In each joint of a camera head this bracket holds a worm to its wheel; x runs from the wheel's axis toward the worm, y along the worm, and z from a frame pad at z 80 mm. The worm, 18 across, lies at x 38.06, z 101 in two bearings, 19 × 6, at y ±19.45 to ±25.45, and enters from -y, where a plate on the face y -26, with M3 screws at x/z 30/90, 49.5/90.5, 49.5/108.5 and 29/110, presses a spring on them with 170 N. The wheel, of radius 31.5, turns between z 97 and 105. The frame has M4 threads at x 47.5, y ±15.5, a shoulder at x 26, y -15.5 and a post at x 25.5, y 25, both up to z 85.5, from which the mesh must be set finely; a clip needs an M3 thread at x 50.5, y 24, z 113. Thrust reaches 270 N either way, and 415 N if the motor stalls against a stop; 4,000 yearly.

Floor and two ears share one section, so the bracket is a 28 mm slice of an extruded 6061-T6 channel. Only its front face, threads and bores are machined.

The ears stand 40 mm apart. At x 26 the wheel is 35 mm wide, so it passes between them. Both seats are bored in line to 19.02 mm, which also lets the 18 mm worm in. The far ear is 8 mm thick and keeps a lip with a 15 mm hole, against which the spring loads both bearings. The near ear is 6 mm. Thrust of 270 N, 15 mm above the floor, bends it with 270 × 15/(28 × 6²/6) = 24 MPa, and the 415 N of a stall with 37 MPa.

For the mesh, the bracket rocks on the frame's shoulder. An M3 screw at y 25 bears on the post, 40.5 mm away. A sixth of a turn moves it 0.083 mm there, and the worm's middle only 0.03. Behind 10 mm of thread the hole is clear for the key. Holes of 4.8 mm let the M4 screws allow this movement.

The part in CadQuery (millimetres):

```python
"""Worm carrier. Both bearing seats are bored in line. It is pushed against the frame's shoulder and its own mesh screw, and then clamped."""

import cadquery as cq
from math import asin, cos, degrees, pi, radians

WHEEL_Z, WHEEL_W = 97, 8
MODULE = 1
WHEEL_TEETH = 60
WORM_PITCH_D = 16
LEAD_ANGLE = degrees(asin(MODULE / WORM_PITCH_D))
WORM_LEAD = pi * MODULE / cos(radians(LEAD_ANGLE))
WHEEL_PITCH_R = WHEEL_TEETH * WORM_LEAD / (2 * pi)
WORM_X, WORM_Z = WHEEL_PITCH_R + WORM_PITCH_D / 2, WHEEL_Z + WHEEL_W / 2
WORM_BEARING_D = 19
WORM_BEARING_W = 6
SPRING_H = 0.55
BEARING_SLIP = 0.02
MESH_SCREW = (25, 83)
MESH_SCREW_L = 10
CARRIER_X, CARRIER_Z, CARRIER_BASE, CARRIER_GAP, CARRIER_LIP = (26, 54), (80, 113), 6, 20, 2
CARRIER_FACE, PAD_Z = CARRIER_GAP + WORM_BEARING_W, CARRIER_Z[0]
WORM_SEAT_END = CARRIER_FACE - SPRING_H
WORM_BORE_D = WORM_BEARING_D + BEARING_SLIP
CARRIER_SCREWS = [(47.5, 15.5), (47.5, -15.5)]
CARRIER_HOLE = 4.8
PLATE_SCREWS = [(30, 90), (49.5, 90.5), (49.5, 108.5), (29, 110)]
WORM_CLEAR_D = 15
BEND_R = 1
CLIP_SCREW = (50.5, 24)
CLIP_THREAD = 6
CLEAR = {2.2: 2.6, 3: 3.4, 4: 4.5}  # clearance holes


def turned(*profile):
    """A solid of revolution about z from (diameter, z) corners."""
    return cq.Workplane("XZ").polyline([(d / 2, z) for d, z in profile]).close().revolve(360, (0, 0, 0), (0, 1, 0))


def tapped(d, depth):
    """A blind thread whose mouth is at z = 0, with the tap drill's hole beyond it."""
    core = {3: 2.5, 4: 3.3}[d]
    return turned((0, 0), (d, 0), (d, -depth), (core, -depth), (core, -depth - 0.6 * d), (0, -depth - 0.6 * d - 0.3 * core))


def far_ear_top(edge):
    """Whether an edge is at the top of the far ear."""
    return edge.Center().y > 0 and edge.Center().z > CARRIER_Z[1] - 0.1


def carrier_channel():
    """The extruded channel, drawn in (y, z)."""
    (bottom, top), far = CARRIER_Z, CARRIER_FACE + CARRIER_LIP
    return (
        cq.Workplane("YZ", origin=(CARRIER_X[0], 0, 0))
        .polyline([(-CARRIER_FACE, bottom), (far, bottom), (far, top), (CARRIER_GAP, top), (CARRIER_GAP, bottom + CARRIER_BASE),
                   (-CARRIER_GAP, bottom + CARRIER_BASE), (-CARRIER_GAP, top), (-CARRIER_FACE, top)])
        .close()
        .extrude(CARRIER_X[1] - CARRIER_X[0])
        .edges("|X").filter(lambda e: not far_ear_top(e)).fillet(0.5)
        .edges("|X").filter(far_ear_top).fillet(BEND_R + 0.2)  # the far ear's top: a sheet guide under the clip is bent over both edges
    )


worm_bore = (
    turned((0, CARRIER_FACE), (WORM_BORE_D + 0.8, CARRIER_FACE), (WORM_BORE_D, CARRIER_FACE - 0.4), (WORM_BORE_D, -WORM_SEAT_END), (WORM_CLEAR_D, -WORM_SEAT_END),
           (WORM_CLEAR_D, -CARRIER_FACE - CARRIER_LIP), (0, -CARRIER_FACE - CARRIER_LIP))
    .rotate((0, 0, 0), (1, 0, 0), 90)
    .translate((WORM_X, 0, WORM_Z))
)
plate_holes = cq.Workplane("XZ", origin=(0, -CARRIER_GAP, 0)).pushPoints(PLATE_SCREWS).circle(3 / 2).extrude(WORM_BEARING_W)

# tapped at the front, and clear for the key behind
mesh_thread = cq.Workplane("YZ", origin=(CARRIER_X[0], *MESH_SCREW)).circle(3 / 2).extrude(MESH_SCREW_L)
mesh_clear = (
    cq.Workplane("YZ", origin=(CARRIER_X[0] + MESH_SCREW_L, *MESH_SCREW))
    .circle(CLEAR[3] / 2)
    .extrude(CARRIER_X[1] - CARRIER_X[0] - MESH_SCREW_L)
)

carrier_holes = cq.Workplane("XY", origin=(0, 0, PAD_Z)).pushPoints(CARRIER_SCREWS).circle(CARRIER_HOLE / 2).extrude(CARRIER_BASE)
clip_hole = tapped(3, CLIP_THREAD).translate((*CLIP_SCREW, CARRIER_Z[1]))

result = (
    carrier_channel()
    .cut(worm_bore)
    .cut(plate_holes)
    .cut(mesh_thread)
    .cut(mesh_clear)
    .cut(carrier_holes)
    .cut(clip_hole)
)
```
